Design the leading wiper of a robot's floor squeegee. It must let dirty water into the suction channel behind it, yet keep the air stream fast at the floor.

It lies against the front of a curved steel wall of 720 mm radius that runs 340 mm to each side of the centre. The wall spans 18 to 45 mm above the floor, and a plate closes it on top. A second wall and wiper close the channel behind. At each end of the channel a gap stays open, 3 mm wide between the walls and 11 mm between the wipers below them. The suction stub has a bore of 35 mm. At 31 mm height the wall has six M4 threads, at 5.1, 14.7 and 24.2 degrees either side of the middle. A steel strip clamps the wiper from the front, between 20 and 42 mm height.

At work the wall is pressed 2.5 mm closer to the floor. Tiles, grit and detergent wear the lip. Cleaners should get a second edge out of each wiper. 200 a year for new machines.

A flat strip of 3 mm natural rubber bends to the wall's curve by itself, so it is cut from sheet, about 707 mm long, with no mould. Natural rubber is supple and resists abrasion by grit.

The strip is 45 mm high: its top edge butts against the plate and its lip just reaches the floor. Below the wall 18 mm are free to bend when the squeegee is pressed down.

Water enters through eight notches in the lip, 5 mm wide and 9 mm high, evenly spread. Pressed down by 2.5 mm they still leave about 8 × 5 × 6.5 = 260 mm² open; between them the lip seals. The channel's open ends add about 2 × (3 × 27 + 11 × 15.5) = 500 mm². That makes 760 mm² in all, still less than the 960 mm² of the suction stub, so the air is drawn in fast at the floor, though only a third of it comes through the notches. Once the notches have worn away, the blade is finished.

Six 4.5 mm holes match the threads and lie symmetrically about the middle. The strip can be turned end for end, which brings its other face, with a fresh edge, to the front.

The model, in build123d:

```python
"""Front blade, where it stands in the robot: z = 0 is the floor, the front points to -y, and the wall's front face crosses the middle at y = 306."""

from math import asin, cos, degrees, radians, sin
from build123d import *

CLEAR = {3: 3.4, 4: 4.5, 5: 5.5, 6: 6.6, 8: 9}
BLADE_H = 45
BLADE_T = 3
BLADE_SCREW_Z = 31
FRONT_ARC = (306, 720)
BAR_HALF = 340
BLADE_SCREWS, BLADE_NOTCHES = (-0.86, -0.52, -0.18, 0.18, 0.52, 0.86), 8  # screws as shares of the half arc
CUT = Mode.SUBTRACT


def sind(a):
    return sin(radians(a))


def cosd(a):
    return cos(radians(a))


def seat(point, normal, x_dir=None):
    """A place whose z axis points along normal."""
    return Plane(point, x_dir=x_dir, z_dir=normal).location


def drill(seats, d, depth, place=Location(), above=0):
    """Feature: a hole under each screw seat, in a piece that stands at place."""
    add([Solid.make_cylinder(d / 2, depth + above, Plane(place.inverse() * s * Pos(0, 0, -depth))) for s in seats], mode=CUT)


def outline(points, r=0):
    with BuildSketch() as sketch:
        Polygon(*points, align=None)
        if r:
            fillet(sketch.vertices(), r)
    return sketch.sketch


Z = Vector(0, 0, 1)


def half_turn(arc):
    """Half the angle through which a squeegee wall runs."""
    return degrees(asin(BAR_HALF / arc[1]))


def on_arc(arc, share, out, z):
    """On a squeegee wall, out beyond its radius."""
    a, (y, r) = share * half_turn(arc), arc
    return seat(((r + out) * sind(a), y - r + (r + out) * cosd(a), z), (sind(a), cosd(a), 0))


arc = FRONT_ARC
out = -BLADE_T
t = BLADE_T
heights = (0, BLADE_H)
hole = CLEAR[4]
notches = BLADE_NOTCHES

(y, r), turn = arc, half_turn(arc)
with BuildPart() as strip:
    section = Plane((0, y - r, 0), x_dir=(sind(turn), cosd(turn), 0), z_dir=(cosd(turn), -sind(turn), 0))
    revolve(section * outline([(r + out, heights[0]), (r + out + t, heights[0]), (r + out + t, heights[1]), (r + out, heights[1])]), Axis((0, y - r, 0), Z), 2 * turn)
    drill([on_arc(arc, k, out + t, BLADE_SCREW_Z) for k in BLADE_SCREWS], hole, t + 1, above=1)
    for k in range(notches):
        with Locations(Pos(on_arc(arc, (2 * k + 1) / notches - 1, out + t / 2, 0).position) * Rot(0, 0, -((2 * k + 1) / notches - 1) * turn)):
            Box(5, 2 * t, 18, mode=CUT)

result = strip.part
```
